Inside a robot's hollow lower arm, a cable harness in a soft padded sleeve, 36 in diameter, has to be held at two places against the outer wall, so that the joints' swinging tugs at the clamps and not at the plugs. The cavity is 98 wide and at least 78 deep, the wall is 8 thick and can be reached from outside, and whatever holds the harness must go in through a mouth 78 wide after the harness has been laid. Allow for a tug of 100 N along the sleeve; 240 pieces a year.

The harness is already in place when the clamp arrives, so a closed ring is out. I use a saddle that is set over the sleeve and drawn against the arm's wall by two M6 screws from outside.

The slot is 36 wide, with a round crown, and 35 deep. The 36 mm sleeve is therefore squeezed by 1 mm between crown and wall; whether that holds 100 N is to be tested.

At 74 the saddle passes the 78 mouth. Each leg is 19 wide, room for a blind M6 thread 12 deep, and 7 mm of metal remain over the crown.

It is sawn from flat bar, 12 thick, in 6061-T6, which is light on a moving arm and takes threads well. The slot goes straight through the bar, so one milling set-up cuts it. Sharp edges would chafe the sleeve as the harness swings, so they are rounded to 1 mm on both faces; for the second face the bar is turned over. That leaves 10 of the bar's 12 mm to grip the sleeve at full squeeze.

CAD program (CadQuery, mm):

```python
"""Harness clamp. A saddle that is set over the laid harness; its screws squeeze the padded sleeve against the arm's wall."""

import cadquery as cq

PITCH = {3: 0.5, 4: 0.7, 5: 0.8, 6: 1, 8: 1.25, 10: 1.5, 12: 1.75, 16: 2}
TAP_DRILL = {3: 2.5, 4: 3.3, 5: 4.2, 6: 5, 8: 6.8, 10: 8.5, 12: 10.2, 16: 14}


def tapped_holes(points, size, depth):
    """Threads that go up from z = 0, each with its tap drill's deeper hole."""
    holes = cq.Workplane("XY").pushPoints(points)
    thread = holes.circle(size / 2).extrude(depth)
    core = cq.Workplane("XY").pushPoints(points).circle(TAP_DRILL[size] / 2).extrude(depth + 3 * PITCH[size])
    return thread.union(core)


SLEEVE_D = 37  # 1 more than the sleeve's own 36
CLAMP_THREADS = [(-31, 0), (31, 0)]
CLAMP_GAP = (SLEEVE_D - 1, SLEEVE_D - 2)  # wide and deep


def clamp_gap():
    wide, deep = CLAMP_GAP
    r = wide / 2
    return (
        cq.Workplane("XZ")
        .moveTo(-r, -1)
        .lineTo(-r, deep - r)
        .threePointArc((0, deep), (r, deep - r))
        .lineTo(r, -1)
        .close()
        .extrude(10, both=True)
    )


result = (
    cq.Workplane("XY")
    .box(74, 12, 42, centered=(True, True, False))
    .cut(clamp_gap())
    .faces("<Y or >Y")
    .edges(cq.selectors.BoxSelector((-20, -7, 1), (20, 7, 40)))
    .fillet(1)  # on both faces, so that they don't chafe the sleeve
    .cut(tapped_holes(CLAMP_THREADS, 6, 12))
)
```
